- Front plate of a downward survey camera, holding eight imagers with their filters. All eight must look the same way.
- Datum: the plate's centre.
- Imagers: 22 mm square, at x ±12.5 and ±37.5, y ±14. Each has two M2 threads, 5 mm deep, at +8, +8 and -8, -8 from its lens axis. The lens ends 0.5 mm behind the plate.
- Filters: glass, 15 mm across, 1 mm thick, bonded in from outside and safe from scratches when the camera is set down.
- Clear view: at least 25° each side of every lens axis.
- The case behind is 118 x 72 mm, with 2.2 mm screws at x ±54.5, y ±31.5.
- Sun and dust; 25 a year.

Eight images only overlay if the lens axes stay parallel, so one flat, stiff plate carries all the imagers. I mill it from 3 mm 6061 sheet. A printed plate could warp and tilt the lenses.

At 116 x 70 mm it stays 1 mm inside the case's edge all round. Each lens has a 12 mm opening and, from outside, a seat 15.1 mm across and 1.2 mm deep. The filter rests on a 1.55 mm ledge and lies 0.2 mm below the surface, out of reach of a flat table. The opening is only 1.8 mm deep behind the filter, so it leaves well over 25° free.

Seats, openings and the sixteen 2.4 mm imager holes are cut in one set-up, which keeps each filter centred on its lens. M2 x 6 screws pass the 3 mm plate and hold by 3 mm. Four 2.5 mm holes fix the plate to the case.

The part in build123d (millimetres):

```python
"""Lens plate. The origin is the centre of its outside face, and +Z points into the camera."""

from collections import namedtuple
from build123d import *

def corners(x, y):
    return [(x, y), (-x, y), (-x, -y), (x, -y)]


PZ = (0, 0, 1)
SIDES = (1, -1)
BASE = (Align.CENTER, Align.CENTER, Align.MIN)
PITCH = {1.6: 0.35, 2: 0.4, 2.5: 0.45, 3: 0.5, 4: 0.7, 5: 0.8, 6: 1, 8: 1.25}
CLEAR = {1.6: 1.8, 2: 2.4, 2.2: 2.5, 2.5: 2.9, 3: 3.4, 4: 4.5, 5: 5.5, 6: 6.6}
Bore = namedtuple("Bore", "at along d depth kind pitch", defaults=("clear", None))
CAMERA_SCREWS = corners(54.5, 31.5)
LENS_PLATE, BANDS = (116, 70, 3), [(x * 25, s * 14) for x in (-1.5, -0.5, 0.5, 1.5) for s in SIDES]  # eight bands
FILTER_SEAT_D = 15.1
FILTER_SEAT = 1.2
APERTURE = 12
IMAGER_SCREW = 8
IMAGER_SCREWS = [(x + s * IMAGER_SCREW, y + s * IMAGER_SCREW) for x, y in BANDS for s in SIDES]


def drill(bores):
    for b in bores:
        with Locations(Plane(origin=b.at, z_dir=b.along)):
            Cylinder(b.d / 2, b.depth, align=BASE, mode=Mode.SUBTRACT)
            if b.kind == "blind":
                Cylinder((b.d - PITCH[b.d]) / 2, b.depth + 3 * PITCH[b.d], align=BASE, mode=Mode.SUBTRACT)


with BuildPart() as plate:
    with BuildSketch():
        RectangleRounded(*LENS_PLATE[:2], 3)
        with Locations(*IMAGER_SCREWS):
            Circle(CLEAR[2] / 2, mode=Mode.SUBTRACT)
        with Locations(*CAMERA_SCREWS):
            Circle(CLEAR[2.2] / 2, mode=Mode.SUBTRACT)
    extrude(amount=LENS_PLATE[2])
    drill([Bore((x, y, 0), PZ, d, depth) for x, y in BANDS for d, depth in ((APERTURE, LENS_PLATE[2]), (FILTER_SEAT_D, FILTER_SEAT))])

result = plate.part
```
